At the back of three plug-in bays, this support holds the mating connectors against a 100 N push as a unit goes home. Measure x from the shelf's centre, y from its rear, z from its underside; the floor is 1 mm thick. Floor studs, M4, stand at y 43, x −100.75, 12.75, 78.75, 121.25 and 187.25. Two 72 x 13 mm sockets, floating 0.8 mm, centre on x 45.75 and 154.25, z 19, with M3 seats 42 mm to each side at y 48. A circuit board seats at y 48 too, on M3 at x −114.75 and −20.75 (z 39) and −94.75 and −40.75 (z 19), and earths there; its 38 x 11 mm connector passes forward at x −67.75, z 22. Keying pins with M4 tails face forward from y 54 at z 19, x −23.75, −5.25 and 103.25. Units end at y 64 and blow air rearward. Indoors, 2,000 a year.

An angle does it: an upright at y 54 with an 18 mm foot turned to the rear over the studs. The push acts 16 mm above the foot, so the fold sees 1,600 N mm. Over the 84 mm between one socket's seats, 2 mm steel takes that at about 29 MPa.

Windows of 74 x 15 mm let the sockets float, with 0.2 mm to spare beyond their travel, and a 40 x 13 mm window passes the board's connector. Press-in standoffs set sockets and board at y 48 without adjustment.

The edge is at z 29, so exhaust air passes over it. It rises to z 44 in front of the board, to reach the upper screws, and at two shorter places. I laser cut it, fold it once and zinc plate it, which keeps the board's earth contact bare metal.

The part in CadQuery (millimetres):

```python
"""Socket rail."""

import cadquery as cq

W = 440
T = 1.0
FLANGE = 16  # at both ends of the body
MOUTH = W / 2 - FLANGE
CLEAR = {3: 3.6, 4: 4.5, 6: 6.6}
CLINCH = {3: (4.2, 6.3, 1.5), 4: (5.4, 7.9, 2), 6: (8.7, 11, 4)}  # shank, body, height
MODULE_W = 106.5
BAY_PITCH = MODULE_W + 1 + T
PARTITIONS_X = [MOUTH - T / 2 - i * BAY_PITCH for i in range(4)]
RECTIFIERS_X = [PARTITIONS_X[i] - BAY_PITCH / 2 for i in (1, 0)]
CONTROLLER_X = PARTITIONS_X[2] - BAY_PITCH / 2
KEY_X = {"rectifier": -46, "controller": 44}
RAIL_Y, RAIL_X, RAIL_FOOT = 54, (-120, 203), 18
T_RAIL = 2  # it takes 100 N from a module going in
RAIL_LOW, RAIL_HIGH, UPRIGHTS_X = 29, 44, ((-120, -15), (4, 58), (90, 120))
STUD_SPREAD = 33  # a floor stud stands to each side of a socket
SOCKET_W = 72
SOCKET_H = 13
SOCKET_EARS = 84
FLOAT = 0.8
SOCKET_OFFSET, SOCKET_Z = 5, 19  # off the bay's middle, so that a module goes in one way only
BOARD_Z = 29
BOARD_HOLES = [(-47, 10), (47, 10), (-27, -10), (27, -10)]
PLUG_W, PLUG_H, PLUG_UP = 32, 6, -7  # the controller's 2 x 12 plug

STUDS_X = [CONTROLLER_X - STUD_SPREAD] + [x + SOCKET_OFFSET + s * STUD_SPREAD for x in RECTIFIERS_X for s in (-1, 1)]
FLOOR_STUDS = [(x, RAIL_Y - 11) for x in STUDS_X]
KEYS = [(x + KEY_X["rectifier"], SOCKET_Z) for x in RECTIFIERS_X] + [(CONTROLLER_X + KEY_X["controller"], SOCKET_Z)]
SOCKETS = [(x + SOCKET_OFFSET, SOCKET_Z) for x in RECTIFIERS_X]
SOCKET_SEATS = [(x + s * SOCKET_EARS / 2, z) for x, z in SOCKETS for s in (-1, 1)]
BOARD_SEATS = [(CONTROLLER_X + x, BOARD_Z + y) for x, y in BOARD_HOLES]

t, (x0, x1) = T_RAIL, RAIL_X
foot_y = RAIL_Y - RAIL_FOOT

# The web and its foot, with a square fold between them
rail = (
    cq.Workplane("YZ", origin=(x0, 0, 0))
    .moveTo(foot_y, T)
    .lineTo(RAIL_Y - 2 * t, T)
    .tangentArcPoint((RAIL_Y, T + 2 * t), relative=False)
    .lineTo(RAIL_Y, RAIL_LOW)
    .lineTo(RAIL_Y - t, RAIL_LOW)
    .lineTo(RAIL_Y - t, T + 2 * t)
    .tangentArcPoint((RAIL_Y - 2 * t, T + t), relative=False)
    .lineTo(foot_y, T + t)
    .close()
    .extrude(x1 - x0)
)
for left, right in UPRIGHTS_X:
    rail = rail.union(
        cq.Workplane("XY", origin=(left, RAIL_Y - t, RAIL_LOW))
        .box(right - left, t, RAIL_HIGH - RAIL_LOW, centered=False)
    )

# Openings and holes in the web
web = cq.Workplane("XZ", origin=(0, RAIL_Y, 0))
rail = (
    rail
    .cut(web.pushPoints(SOCKETS).rect(SOCKET_W + 2 * FLOAT + 0.4, SOCKET_H + 2 * FLOAT + 0.4).extrude(t))
    .cut(web.pushPoints([(CONTROLLER_X, BOARD_Z + PLUG_UP)]).rect(PLUG_W + 8, PLUG_H + 7).extrude(t))
    .cut(web.pushPoints(SOCKET_SEATS + BOARD_SEATS).circle(CLINCH[3][0] / 2).extrude(t))
    .cut(web.pushPoints(KEYS).circle(CLINCH[4][0] / 2).extrude(t))
)

# Holes for the floor studs in the foot
foot = cq.Workplane("XY", origin=(0, 0, T))
rail = rail.cut(foot.pushPoints(FLOOR_STUDS).circle(CLEAR[4] / 2).extrude(t))

result = rail
```
